Between motor and sweeping brush of a robot cleaner sits one intermediate gear. It turns on a fixed steel pin of 1.5 mm. Heights are from the gearcase's floor; the cover is at 9.7 mm.

The motor's acetal pinion has 9 teeth of module 0.5, from 4.5 to 8.9 high. The brush's acetal gear has 57 teeth of the same module, from 0.5 to 4.3. Both axes are 16.5 mm from the pin, on opposite sides, and each stage should reduce by 57:9. Pinions are shifted out by 0.3 module and wheels in by as much. Over the brush gear rises its journal, 2.6 mm across, and the case's wall is 15.4 mm from the pin.

The brush turns at 150 rpm and may jam at 0.04 N m. The case is greased. Noise matters in a living room, and so does price, at 200,000 gears a year.

Both stages meet in one moulding: a wheel of 57 teeth above, a pinion of 9 below. I make it in nylon, since both its partners are acetal and the pair runs quietly.

The wheel is 3 mm wide, from 4.7 to 7.7 mm high, so it passes 0.4 mm over the brush gear. Its tips reach 14.6 mm, which leaves 0.6 mm to the journal and 0.8 mm to the case. A 2 mm web between rim and hub evens out the cooling.

The pinion fills the height below, down to 0.1 mm, and overlaps the brush gear's whole face. A jam puts 40 / 14.25 = 2.8 N on its teeth, about 4 MPa at the root. The outward shift thickens those roots, and nearly 1 mm of nylon remains between them and the 1.6 mm bore. On top a hub of 4 mm reaches to 9.2 mm and limits the end play to about 0.6 mm, so no washer is needed.

CAD program (CadQuery, mm):

```python
"""Brush idler. Heights are over the ground under the robot; the gearcase's floor is at 20.8."""

import math
import cadquery as cq

THIN = 2
SHIFT, BACKLASH = 0.3, 0.25  # in modules; the backlash leaves room for nylon to swell
BRUSH_STAGE = (0.5, 9, 57)
BRUSH_CASE_Z = (19, 20.8, 30.5)
IDLER_Z = (25.5, 28.5)
BRUSH_PIN_D = 1.5


def polar(radius, angle):
    return radius * math.cos(math.radians(angle)), radius * math.sin(math.radians(angle))


def teeth(module, count, pinion, start_z, end_z):
    """Involute teeth of 20 degrees, the pinion shifted out and the wheel in. A pinion has a tooth on +x, a wheel a gap on -x."""
    pressure = math.radians(20)
    shift = SHIFT if pinion else -SHIFT
    pitch = module * count / 2
    base, root = pitch * math.cos(pressure), pitch + module * (shift - 1.25)
    tip = pitch + module * (shift + (0.85 if pinion else 1))
    start = max(base, root)

    def half(radius):
        angle = math.acos(min(base / radius, 1))
        return math.degrees((math.pi / 2 + 2 * shift * math.tan(pressure) - BACKLASH / 2) / count + math.tan(pressure) - pressure - math.tan(angle) + angle)

    middle_r, step = start + 0.4 * (tip - start), 360 / count
    first = 0 if pinion else 180 + step / 2
    outline = cq.Workplane("XY", origin=(0, 0, start_z)).moveTo(*polar(start, first - half(start)))
    for middle in (first + k * step for k in range(count)):
        outline = (
            outline
            .threePointArc(polar(middle_r, middle - half(middle_r)), polar(tip, middle - half(tip)))
            .lineTo(*polar(tip, middle + half(tip)))
            .threePointArc(polar(middle_r, middle + half(middle_r)), polar(start, middle + half(start)))
        )
        if start > root + 0.05:
            outline = (
                outline
                .lineTo(*polar(root, middle + half(start)))
                .lineTo(*polar(root, middle + step - half(start)))
            )
        outline = outline.lineTo(*polar(start, middle + step - half(start)))
    return outline.close().extrude(end_z - start_z)


def cored_wheel(stage, low, high, hub_d):
    """A gear wheel: rim, hub and a web between them."""
    module, _, count = stage
    ring_d = module * (count - 3.1) - 3
    deep = (high - low - THIN) / 2
    wheel = teeth(module, count, False, low, high)
    for z in (low, high - deep):
        ring = cq.Workplane("XY", origin=(0, 0, z)).circle(ring_d / 2).circle(hub_d / 2).extrude(deep)
        wheel = wheel.cut(ring)
    return wheel


pinion = teeth(*BRUSH_STAGE[:2], True, IDLER_Z[0], BRUSH_CASE_Z[1] + 0.1)
journal = (
    cq.Workplane("XY", origin=(0, 0, IDLER_Z[1]))
    .circle(4 / 2)
    .extrude(BRUSH_CASE_Z[2] - 0.5 - IDLER_Z[1])
)

result = (
    cored_wheel(BRUSH_STAGE, *IDLER_Z, 6.4)
    .union(pinion)
    .union(journal)
    .faces(">Z")
    .workplane(origin=(0, 0, 0))
    .hole(BRUSH_PIN_D + 0.1)
)
```
